A boat's conveyor has 4 mm aluminium side plates, too thin to hold a bearing. At six places, two drums and the pivot on each side, a flanged plastic bush has to be carried on the plate's outer face. The bush is 28 mm outside, sold 0.08 mm oversize for an H7 bore, 15 mm long behind its flange, and needs a press fit square to the plate.

Four M6 screws pass through at the corners of a 28 × 54 mm rectangle about the bush's centre. The radial load is at most 1 kN. At the lower drum, an M8 screw also pushes on the edge of the piece from one side to tension the belt. Some of the six sit in sea water. That makes 72 a year.

A press fit square to a face is easiest when bore and face are turned together, so this is a plain disc turned from 6061 bar, then drilled and anodised against sea water.

It is 15 mm thick, so the bush is held over its whole length. 1 kN on a 25 × 15 mm bearing area is 2.7 MPa, which a plastic bush carries. The bore must measure 28 H7, 28.00 to 28.02 mm, after anodising, so it is turned one or two hundredths wider to make room for the film. The bush then goes in with 0.06 to 0.08 mm of press.

The screws lie 30.4 mm from the centre. A diameter of 78 mm leaves about 5 mm of metal outside each 6.6 mm hole, and about 13 mm between hole and bore. The round edge also gives the tensioning screw a solid face to push on.

All six places take the same disc. 72 alike pieces share one lathe set-up. Edges are broken by 0.5 mm, which also leads the bush in.

The model, in CadQuery:

```python
"""Bush housing."""

import cadquery as cq

CLEAR = {3: 3.4, 4: 4.5, 5: 5.5, 6: 6.6, 8: 9, 10: 11}
HOUSING_D = 78
HOUSING_T = 15
HOUSING_SCREWS = (28, 54)
BUSH = (25, 28, 35, 1.5)  # bore, seat, flange, flange thickness


def bar(diameter, length, bore, edge=0.5):
    """A bar or sleeve with its edges broken."""
    return (
        cq.Workplane("XY")
        .circle(diameter / 2)
        .circle(bore / 2)
        .extrude(length)
        .edges("%CIRCLE")
        .chamfer(edge)
    )


housing = (
    bar(HOUSING_D, HOUSING_T, BUSH[1])
    .faces(">Z")
    .workplane(origin=(0, 0, HOUSING_T))
    .rarray(*HOUSING_SCREWS, 2, 2)
    .hole(CLEAR[6])
)

result = housing
```
